Under a survey submersible's 150 mm hull, a streamlined, flooded housing carries a camera, a locator pinger and up to 0.75 kg of steel trim plates; 25 a year. Stations count aft from the camera's face and heights down from the hull's axis: the camera (25 x 64 mm, looking ahead) lies at 101 down, the pinger (20 x 64 mm) starts at station 195 and 104 down, and the plates' two M5 studs stand at stations 118 and 162, 13 mm to opposite sides. The camera's 4 mm lead runs aft over the pinger to a plug under the hull at station 250, which reaches 90.3 down; a zinc anode, 16 mm across, at station 220 reaches 81.4 down. It fastens to three blocks, 47.7 mm wide, with M2.5 threads in their flanks at stations 77, 103 and 182, 80.3 down, must leave room for rubber rings of 2.5 mm cord in 0.65 mm deep grooves round the hull at 69 and 122, and must end before the hull seam at 313.

Sleeves, bosses and a tapering skin in one piece suit nylon powder printing; a mould for 25 a year would cost too much. The pod floods through a 2 mm slot in each side, so 3 mm walls carry no depth pressure.

Without the blend at its top edge it is 54 mm wide and 294 mm long. It reaches 120 mm down from the axis, and is round in front and tapered behind. The inner walls stand 0.15 mm off the blocks, and the side screws pull them in. The camera slides into a 25.5 mm sleeve and the pinger into one of 20.5 mm, each with a boss for a set screw's insert.

Two bosses, 11 mm across, hold the studs' inserts and locate the two lowest plates. The top edge follows the hull with 0.2 mm of gap, is relieved over the rubber rings, and flows out in a 4 mm blend that ends in a 0.8 mm lip, since a feather edge would chip. Paint seals it.

The model, in CadQuery:

```python
"""Keel pod.

Its origin lies on the hull's axis at the station of the camera's face, with +y aft and +z up.
The stations among the constants count from the vehicle's nose, 710 mm ahead of that face.
"""

import math
import cadquery as cq

HULL_R = 75
AXIS_Z = 120  # the pod's bottom lies this far under the hull's axis
RING_Y = (779, 832)
FAIRING_WALL = 3
KEEL_ROWS, KEEL_HALF, KEEL_TAPER_Y, KEEL_TAIL_R = ((-AXIS_Z, 709, 996), (-68, 702, 996)), 27, 902, 6
BLEND_R, BLEND_W, BLEND_LIP = 4, 2.8, 0.8  # the pod flows into the hull, and ends in a lip
KEEL_BRACKET_Y, KEEL_SCREW_Z = (787, 813, 892), -80.3
KEEL_SLOT_Y, KEEL_SLOT_Z, KEEL_SLOT_W = 852, (-109, -86), 2
CAMERA_Y, CAMERA_Z, CAMERA_D = 710, -101, 25
CAMERA_L = 64
PINGER_Y, PINGER_Z, PINGER_D, PINGER_L, PINGER_LEAN = 905, -104, 20, 64, 26  # its set screw leans aside from the camera's lead
BALLAST_Y = 850
BALLAST_STUDS = ((-13, -22), (13, 22))
BALLAST_BOSS = (11, 5.7)


def blended(fairing, footprint, r):
    """A fairing with its root rounded into a hull of that radius, as far as the footprint reaches."""
    blend = fairing.union(cq.Workplane("XZ").cylinder(1000, r))
    root = blend.edges().filter(
        lambda e: e.geomType() == "BSPLINE"
        and all(abs(math.hypot(p.x, p.z) - r) < 0.01 for p in (e.positionAt(0), e.positionAt(0.5)))
    )
    return root.fillet(BLEND_R).intersect(footprint.extrude(2 * HULL_R))


BALLAST_SEATS = [(x, BALLAST_Y - CAMERA_Y + y) for x, y in BALLAST_STUDS]
KEEL_SCREWS = [(y - CAMERA_Y, KEEL_SCREW_Z) for y in KEEL_BRACKET_Y]
KEEL_CLAMPS = [
    cq.Location((0, 40, CAMERA_Z + CAMERA_D / 2 + 8)),
    cq.Location((0, PINGER_Y + 34 - CAMERA_Y, PINGER_Z))
    * cq.Location((0, 0, 0), (0, 1, 0), PINGER_LEAN)
    * cq.Location((0, 0, PINGER_D / 2 + 8)),
]


def foil(z, front, aft, half, taper_y, tail_r):
    """A fairing's level section: a round nose, straight sides, and two arcs that close on a round tail."""
    run, drop = aft - tail_r - taper_y, half - tail_r
    lean = 2 * math.atan(drop / run)
    x, y = tail_r * math.cos(lean), aft - tail_r + tail_r * math.sin(lean)
    return (
        cq.Workplane("XY", origin=(0, 0, z))
        .moveTo(-half, front + half)
        .threePointArc((0, front), (half, front + half))
        .lineTo(half, taper_y)
        .tangentArcPoint((x, y), relative=False)
        .threePointArc((0, aft), (-x, y))
        .tangentArcPoint((-half, taper_y), relative=False)
        .close()
    )


def foils(rows, half, taper_y, tail_r, origin, inset=0, lift=0):
    """The sections of a fairing's skin, or with an inset those of the room inside it."""
    return [foil(z + lift, front + inset - origin, aft - inset - origin, half - inset, taper_y - origin, tail_r - inset) for z, front, aft in rows]


def lofted(sections):
    """A solid through the sections."""
    return cq.Workplane(obj=cq.Solid.makeLoft([section.val() for section in sections]))


shape = KEEL_ROWS, KEEL_HALF, KEEL_TAPER_Y, KEEL_TAIL_R, CAMERA_Y
sleeves = ((CAMERA_Y, CAMERA_Z, CAMERA_D, CAMERA_L, 8), (PINGER_Y, PINGER_Z, PINGER_D, PINGER_L, 20))
body = blended(lofted(foils(*shape)), foils(*shape, -BLEND_W, -AXIS_Z)[-1], HULL_R + 0.2 + BLEND_LIP)
pod = body.faces("<Z").edges().fillet(1.5)
pod = pod.cut(lofted(foils(*shape, FAIRING_WALL, FAIRING_WALL)))

for (y, z, d, length, bare), clamp in zip(sleeves, KEEL_CLAMPS):  # sleeves for camera and pinger
    foot = AXIS_Z + z - 1
    sleeve = (
        cq.Workplane("XZ", origin=(0, y - CAMERA_Y + bare, z))
        .circle(d / 2 + 2.5)
        .extrude(bare - length - 2)
        .moveTo(0, -foot / 2)
        .rect(12, foot)
        .extrude(bare - length - 2)
    )
    boss = cq.Workplane(cq.Plane(clamp)).circle(4.5).extrude(-10)
    seat = (
        cq.Workplane("XZ", origin=(0, y - CAMERA_Y + length, z))
        .circle((d + 0.5) / 2)
        .extrude(length + 7)
        .moveTo(0, 0)
        .circle(6)
        .extrude(-3)
    )
    screw = cq.Workplane(cq.Plane(clamp)).workplane(offset=1).circle(2).extrude(-10)
    pod = pod.union(sleeve).union(boss).cut(seat).cut(screw)

# bosses for the ballast's studs
ballast = cq.Workplane("XY", origin=(0, 0, FAIRING_WALL - AXIS_Z + BALLAST_BOSS[1])).pushPoints(BALLAST_SEATS)
pod = pod.union(ballast.circle(BALLAST_BOSS[0] / 2).extrude(-BALLAST_BOSS[1] - 1))
ballast = cq.Workplane("XY", origin=(0, 0, FAIRING_WALL - AXIS_Z + BALLAST_BOSS[1])).pushPoints(BALLAST_SEATS)
pod = pod.cut(ballast.circle(3).extrude(-7.3))

pod = pod.cut(cq.Workplane("XZ").cylinder(1000, HULL_R + 0.2))
for y in RING_Y:  # the black rings pass under the pod's edge
    pod = pod.cut(cq.Workplane("XZ", origin=(0, y - CAMERA_Y, 0)).cylinder(3.2, HULL_R + 1.8))

# flood slots
pod = pod.cut(
    cq.Workplane("YZ")
    .moveTo(KEEL_SLOT_Y - CAMERA_Y, sum(KEEL_SLOT_Z) / 2)
    .slot2D(KEEL_SLOT_Z[1] - KEEL_SLOT_Z[0], KEEL_SLOT_W, 90)
    .extrude(KEEL_HALF + 1, both=True)
)
pod = pod.cut(cq.Workplane("YZ").pushPoints(KEEL_SCREWS).circle(3.1 / 2).extrude(KEEL_HALF + 1, both=True))

result = pod
```
